Hose pumps need a rigid core in each hose end, so that a clamp can grip the rubber and a gasket can seal the joint. Lengths are from the gasket's face, inwards.

- Hose: 25 mm bore, 54 mm outside, starting at 16 mm.
- The clamp squeezes it from 58 to 84 mm.
- Flange: 28 mm bore, with a recess 48.5 mm wide and 3 mm deep on the gasket's side.
- Clear passage: 18 mm or more.
- The hose pulls with up to 1.5 kN. The liquid is at 10 bar.
- Grout and lime milk flow through it.
- 600 a year.

The liquid is abrasive and caustic, so I turn it from 304 bar and passivate it. The shank is 27 mm thick and stretches the 25 mm hose by 2 mm, which seals before the clamp is even tight. It still passes the flange's 28 mm bore. A 20 mm passage leaves 3.5 mm of wall in the plain part.

It is 88 mm long, so that it supports the hose under the whole clamp. From a 23 mm nose, which enters the hose easily, the shank rises in ramps 8 mm apart, with four 1 mm steps between them. The steps face the collar, so the hose slides on but catches when it is pulled. Three of them lie under the clamp.

The collar, 48 mm wide and 3 mm thick, fills the flange's recess. It carries the pull into the flange and gives the gasket a flat face.

The part in FreeCAD (millimetres):

```python
"""Insert."""

import FreeCAD as App
import Part
from FreeCAD import Vector

INSERT_D, INSERT_BORE, INSERT_L, INSERT_COLLAR_D, INSERT_COLLAR_T = 27, 20, 88, 48, 3
BARBS = 5
BARB_PITCH = 8
BARB_H = 1


def insert_barbs():
    """The corners (r, z) from the insert's nose to its plain shank; three of the four steps lie under the hose clamp"""
    r = INSERT_D / 2
    barbs = [(r - drop, k * BARB_PITCH + drop - INSERT_L) for k in range(1, BARBS + 1) for drop in (0, BARB_H)]
    return [(r - 2 * BARB_H, -INSERT_L), *barbs[:-1]]


bore, collar = INSERT_BORE / 2, INSERT_COLLAR_D / 2

profile = [
    (bore, -INSERT_L),
    *insert_barbs(),
    (INSERT_D / 2, -INSERT_COLLAR_T),
    (collar - 0.5, -INSERT_COLLAR_T),
    (collar, 0.5 - INSERT_COLLAR_T),
    (collar, 0),
    (bore, 0),
    (bore, -INSERT_L),
]
face = Part.Face(Part.makePolygon([Vector(r, 0, z) for r, z in profile]))

result = face.revolve(Vector(0, 0, 0), Vector(0, 0, 1), 360)
Part.show(result)
```
